- Closes the back of a robot that has a PC inside; the user plugs cables in through it.
- Datum: outer face of the rear plate. x to the right seen from behind, z above the floor.
- The plate is 104 wide, from z 219 to 322. M2 threads at x ±38, z 234 and 297.
- Fan: 30 × 30 at (0, 276), 10 deep; its screws reach 12.5 from the plate. It draws air from outside through a 27.6 bore.
- Monitor socket at (21, 248), plug hood up to 33 × 15. Network socket, 16 × 14, at (−32.5, 249), latch on top. Power button, 10 across, at (38, 270). Two flat USB sockets, 14.5 × 7, at (±10, 305).
- Also on the plate, under the cover: four M3 screw heads, 5.7 across and 1.65 high, at (±46.5, 243.5) and (±46.5, 308.5); two M2 heads, 3.5 across and 0.6 high, at (±28, 226.5); the fan's lead, from the fan's lower edge to a 14 hole at (−14, 248).
- Room behind the plate: 20.
- The robot may lie on it (24 N) or fall onto it.
- Indoors; 100 a year.

Four wells, a grille and a crowned skin in one piece would need a costly mould, so at 100 a year I sinter it in PA12 and paint it.

The skin is 1.6 mm thick and 16 mm deep at the middle. That leaves 14.4 mm inside, over fan screws that reach 12.5. Seven slots of 43 × 3 mm give about 890 mm² of inlet, more than the fan bore's 600.

Each socket lies in a well whose walls run down to the plate. They keep fingers and fluff out of the fan space and prop the skin when the robot lies on its back. The monitor well is 35 × 17 mm for the plug's hood. The network well is 26 mm high and set 5 mm upward, to let a fingertip reach the latch.

Four posts take the M2 screws, with the heads sunk onto 2 mm floors. Strength in a fall is to be tested.

The M3 heads set the width of the top and bottom edges: they reach 49.35 mm from the middle. With edges 100 mm wide, the side walls would clear the upper heads by less than 0.2 mm, which sintering can't hold. Both edges are 102 mm wide, which gives all four heads over 0.5 mm. Widening the top edge alone won't do: the side walls curve through all three widths, and would draw in to less than 0.4 mm from the lower heads.

The model, in CadQuery:

```python
"""Back cover. y = 0 is the plate's outer face, and the cover stands toward -y.

The sockets and the button are given from the fan's middle, with x to the left seen from behind; ports() turns them round.
"""

import cadquery as cq

WALL = 1.6  # covers
BACK_ROWS = [(219, 51, 7, 11), (276, 52, 10, 16), (323, 51, 8, 12)]  # z, half width, depth at side and middle; the side walls clear the plate's M3 heads
BACK_SCREWS = [(x, z) for x in (-38, 38) for z in (234, 297)]
PC_Z = 276
VGA = (-21, -28)
LAN = (32.5, -27)
PC_BUTTON = (-38, -6)
REAR_USB, REAR_USB_WELL = (10, 29), (42, 12)  # two USB sockets, one on each side of the middle, and the size of their common well


def crowned(rows, corner, inset=0):
    """A cover's body: its open back on y = 0, its crowned front toward -y. With an inset, the room inside it."""
    sections = []
    for z, half, side, middle in rows:
        half, side, middle, back = half - inset, inset - side, inset - middle, inset
        section = (
            cq.Sketch()
            .segment((-half, side), (-half, back))
            .segment((half, back))
            .segment((half, side))
            .arc((0, middle), (-half, side))
            .assemble()
            .vertices("<Y")
            .fillet(corner - inset)
            .reset()
        )
        sections.append(section.faces().val().outerWire().moved(cq.Location(cq.Vector(0, 0, z))))
    return cq.Workplane(obj=cq.Solid.makeLoft(sections))


def slab(z0, z1):
    return cq.Workplane("XY", origin=(0, 0, (z0 + z1) / 2)).box(200, 200, z1 - z0)


low, top = BACK_ROWS[0][0], BACK_ROWS[-1][0]
wells = cq.Workplane("XZ").pushPoints(BACK_SCREWS).circle(4.2).extrude(20, both=True)


def ports(wall):
    """Wells for the monitor plug's hood, the LAN plug with a fingertip on its latch, the PC's button and two USB plugs."""
    mouths = cq.Workplane("XZ")
    for (x, z), rise, width, height, corner in ((VGA, 0, 35, 17, 2), (LAN, 5, 17, 26, 2), (PC_BUTTON, 0, 16, 17, 7.5),
                                                ((0, REAR_USB[1]), 0, *REAR_USB_WELL, 2)):
        mouth = (
            cq.Workplane("XZ", origin=(-x, 0, PC_Z + z + rise))
            .rect(width + 2 * wall, height + 2 * wall)
            .extrude(20, both=True)
            .edges("|Y")
            .fillet(corner + wall)
        )
        mouths = mouths.add(mouth)
    return mouths.combine()


room = (
    crowned(BACK_ROWS, 5, WALL)
    .intersect(slab(low + WALL + 0.4, top - WALL - 0.4))
    .cut(wells)
    .cut(ports(WALL))
)

screws = cq.Workplane("XZ").pushPoints(BACK_SCREWS).circle(1.2).extrude(20, both=True)
heads = cq.Workplane("XZ").workplane(offset=2).pushPoints(BACK_SCREWS).circle(2.6).extrude(20)

# the fan's inlet
inlet = cq.Workplane("XZ", origin=(0, 0, PC_Z)).rarray(1, 5, 1, 7).slot2D(43, 3).extrude(20)

cover = (
    crowned(BACK_ROWS, 5)
    .faces("|Z")
    .edges("not >Y")
    .fillet(2.5)
    .cut(room)
    .cut(ports(0))
    .cut(screws)
    .cut(heads)
    .cut(inlet)
)

result = cover
```
